A traverse carriage finds its zero when a small vane on it breaks the beam of a slotted optical sensor. Design the vane; 500 a year.

Lengthwise:
- The carriage's top is 30 mm long, with M3 threads 8 and 22 mm from its left end.
- At the end of travel that end stands 24 mm from a plate. The sensor is fixed to the plate, with its beam 3.5 mm from it.
- Rubber buffers end the travel. For when they give, the plate has a window 18 mm wide and 10 mm high, centred on the line of the threads and on the slot's middle.
- The beam must be broken before the end of travel, and the vane must not touch the plate within it.

Crosswise, from the line of the threads:
- The sensor's slot begins on this line and runs 9 mm rearward. The vane must fill at least half that depth.
- A set screw that must stay reachable begins 7 mm rearward.

In height:
- The slot is 5 mm wide, its middle 0.75 mm above the carriage's top.

There is no load but the carriage's own starts and stops.

The reach past the carriage has to lie between two limits. To meet the beam at the end of travel it needs 24 − 3.5 = 20.5 mm; at 24 mm it would already stand at the plate's window, which is meant only for when the buffers give. I choose 23 mm. The beam is then broken 2.5 mm before the end, and 1 mm stays free to the plate. If the buffers give by more than that, the vane enters the window.

With the 30 mm that lie on the carriage, the strip is 53 mm long. It is 12 mm wide, so it enters the slot by 6 of its 9 mm and ends 1 mm short of the set screw.

A flat piece of 1.5 mm DC01 is enough. Lying directly on the carriage, it runs in the middle of the slot with 1.75 mm free above and below, and needs no bend or packing. It is laser-cut with two 3.4 mm holes, tumbled and zinc plated.

The part in CadQuery (millimetres):

```python
"""Home flag."""

import cadquery as cq

CLEAR = {3: 3.4, 4: 4.5, 5: 5.5, 6: 6.6, 8: 9}
CARRIAGE_T = 30
FLAG_T = 1.5
FLAG_W = 12
FLAG_REACH = 23
FLAG_HOLES = (8, 22)

flag = (
    cq.Workplane("XY")
    .moveTo((CARRIAGE_T - FLAG_REACH) / 2, 0)
    .rect(CARRIAGE_T + FLAG_REACH, FLAG_W)
    .extrude(FLAG_T)
    .edges("|Z")
    .fillet(1)
    .faces(">Z")
    .workplane(origin=(0, 0, FLAG_T))
    .pushPoints([(u, 0) for u in FLAG_HOLES])
    .hole(CLEAR[3])
)

result = flag
```
